- Short link in a toy's walking leg: guides the middle of the driven rod about a fixed pivot.
- Pivot to pivot: 18 mm, both in one plane.
- Fixed end: 5.4 mm pin, with 3.4 mm between frame and pin collar.
- Rod end: 3.65 mm stud with two opposite 1.5 mm lugs, centred 1.8 mm from its axis and lying along the rod; 3.4 mm under the lugs.
- In walking, the angle between rod and link stays between 43° and 83°.
- A child joins it by hand without tools, on left and right legs alike.
- About 45 N, push or pull, if a foot jams at stall; lightly greased.
- 800,000 a year.

With 800,000 needed, one shape must serve every leg, so both faces are alike and the piece can't be fitted the wrong way up. It is moulded in ABS.

The rod end has a keyhole whose lug slots lie along the link. The stud's lugs pass only when link and rod are parallel. Walking never comes closer to that than 43°, so the joint stays locked without any snap.

The fixed end is a plain 5.6 mm hole for the 5.4 mm pin. Both eyes are 3 mm thick, which leaves 0.4 mm of side play in the 3.4 mm gaps. The bar between them is 5.6 mm wide and only 1.9 mm thick, so just the eyes rub on their neighbours. Beside the large hole, 45 N on about 8.6 mm² gives 5 MPa. The wall at the keyhole's end is only 1.25 mm thick and also bends, so it is to be tested.

CAD program (FreeCAD, mm):

```python
"""Lower rocker."""

import FreeCAD as App
import Part
from FreeCAD import Vector


PLAY = 0.2                  # on the diameter of a running fit
LEAD_IN = 0.3
LOWER_LENGTH = 18
EYE_T = 3
WEB_T = 1.9
EDGE_R = 0.4
EYE_R = 4.3
SMALL_EYE_R = 3.9
LOWER_W = 5.6
STUD_D = 3.6
LUG_D = 1.5
LUG_AT = 1.8
JOURNAL_D = 5.4

Z = Vector(0, 0, 1)


def cylinder(r, height, x=0):
    return Part.makeCylinder(r, height, Vector(x, 0, -height / 2))


def chamfer_rims(shape):
    rims = [e for e in shape.Edges if isinstance(e.Curve, Part.Circle)]
    return shape.makeChamfer(LEAD_IN, rims)


def keyhole(x, angle):
    stud = cylinder((STUD_D + PLAY) / 2, 2 * EYE_T, x)
    lug = cylinder((LUG_D + PLAY) / 2, 2 * EYE_T, x + LUG_AT)
    return [stud] + [lug.rotated(Vector(x, 0, 0), Z, angle + a) for a in (0, 180)]


eye = cylinder(EYE_R, EYE_T).cut(cylinder((JOURNAL_D + PLAY) / 2, EYE_T))
eye = chamfer_rims(eye)
small_eye = chamfer_rims(cylinder(SMALL_EYE_R, EYE_T, LOWER_LENGTH))

web = Part.makeBox(LOWER_LENGTH, LOWER_W, WEB_T, Vector(0, -LOWER_W / 2, -WEB_T / 2))
web = web.cut(cylinder(EYE_R - EDGE_R, EYE_T))

rocker = eye.fuse([small_eye, web]).removeSplitter()
rocker = rocker.cut(keyhole(LOWER_LENGTH, 0))

result = rocker
Part.show(result)
```
